- Carries the moving half of a robot's zero reference for its base axis. A gauge plate 5 mm thick is pushed by hand into this part and into the base while the axis is set.
- Datum: the turret's flat underside, on the turning axis.
- The underside is machined from radius 125 to 136 mm and is 28 mm wide at this place; the iron above can be drilled.
- A reducer flange of radius 125 hangs 34 mm below that face and turns with it.
- The base has an upward notch, 5 wide and 4 deep, 38 mm below the face, from radius 126 to 133. The part must not touch the base in any position.
- No load but the gauge. Oil mist and splashes.
- 300 a year.

The reference has to come down beside the reducer's flange toward the base's notch, so the part is a small hanging block. At 31 mm long it ends 7 mm above the base's notch, close enough for one gauge plate to bridge both notches.

It is sawn from 10 x 20 mm aluminium bar. The 10 mm thickness fits the 11 mm of machined face and leaves 0.3 mm beside the flange. A notch 5 wide and 4 deep is milled across the lower end and masked when the block is painted, because paint would tighten the gauge.

Two M3 screws, 12.5 mm apart, run the block's full length into the turret. Their heads sink 3.5 mm into the lower end, on either side of the notch, so nothing projects toward the base. Two screws also stop the block from turning.

The model, in FreeCAD:

```python
"""Zero mark, drawn upside down: z = 0 is the end that seats on the turret's underside, its middle 130.3 mm from the turning axis, and +z points down to the base."""

import FreeCAD as App
import Part
from FreeCAD import Vector

CLEAR = {3: 3.4, 4: 4.5, 5: 5.5, 6: 6.6, 8: 9, 10: 11, 12: 13.5}
NOTCH, NOTCH_DEPTH = 5, 4  # takes the gauge plate

ZERO_MARK, MARK_SPAN, MARK_LAND = (10, 20, 31), 12.5, 27.5  # the block is screwed under the turret, and hangs beside the reducer's flange
MARK_HOLES = [(0, MARK_SPAN / 2), (0, -MARK_SPAN / 2)]

length, width, height = ZERO_MARK
mark = Part.makeBox(length, width, height, Vector(-length / 2, -width / 2, 0))

cuts = [Part.makeBox(2 * length, NOTCH, NOTCH_DEPTH, Vector(-length, -NOTCH / 2, height - NOTCH_DEPTH))]
for x, y in MARK_HOLES:
    cuts.append(Part.makeCylinder(6 / 2, height - MARK_LAND, Vector(x, y, MARK_LAND)))
    cuts.append(Part.makeCylinder(CLEAR[3] / 2, MARK_LAND, Vector(x, y, 0)))

result = mark.cut(cuts)
Part.show(result)
```
